Liquid that comes back warm to a chiller's tank must mix and pass over the cooling coil before the pump draws it again. This part leads it from the inlet into the tank.

- Datum: centre of the inlet stub, at the floor's upper face; x right, y back, z up.
- The stub is stainless 304, 10 mm outside and 7 mm bore, and ends flush with the floor. The part joins it there.
- Tank axis: x = −40, y = 41 mm. The coil lies round it at an inner radius of 74 mm.
- Pump suction opening: x = −80, y = 46 mm, in the floor.
- Lowest liquid level: z = 37.8 mm. The part must stay covered.
- A tube of the coil limits the room to x = −10 mm, up to y = 45 mm.
- At least 2 L/min of water with up to 50% glycol, −20 to 25 °C.
- 1,500 a year.

A stub that ended in the floor would shoot the warm liquid straight up and past most of the coil. A bent tube can aim it instead. It rises from the stub, turns through 121° and ends at y = 40 mm, 18 mm above the floor, pointing back and 31° down.

At that point the jet passes the tank's axis at a distance of 40 mm, so it sets the liquid turning along the coil. The mouth is also 80 mm away from the pump's suction opening, which keeps warm liquid from going straight back out.

The bend has a 16 mm centre radius. Its top comes to 34.2 mm above the floor, 3.5 mm under the lowest level, so the pipe stays covered. The tube runs in the plane x = 0 and keeps clear of the coil's tube.

It is stainless 304 tube, 9 mm outside with a 7 mm bore. The bore matches the stub's, so there is no step in the flow, and the stub's wider end leaves a 0.5 mm ledge for the weld.

The part in CadQuery (millimetres):

```python
"""Return pipe."""

import math

import cadquery as cq

HOSE_BORE = 9
STUB_BORE = 7
TUBE_R = 16
RETURN_PIPE = [(0, 0, 0), (0, 0, 42), (0, 40, 18)]  # its jet points down and swirls the liquid along the coil

start, corner, end = [(y, z) for _, y, z in RETURN_PIPE]
turn = math.atan2(end[0] - corner[0], end[1] - corner[1])  # from straight up
tangent = TUBE_R * math.tan(turn / 2)  # from the corner to each end of the bend

path = (
    cq.Workplane("YZ")
    .moveTo(*start)
    .lineTo(corner[0], corner[1] - tangent)
    .tangentArcPoint(
        (corner[0] + tangent * math.sin(turn), corner[1] + tangent * math.cos(turn)),
        relative=False,
    )
    .lineTo(*end)
)

result = cq.Workplane("XY").circle(HOSE_BORE / 2).circle(STUB_BORE / 2).sweep(path)
```
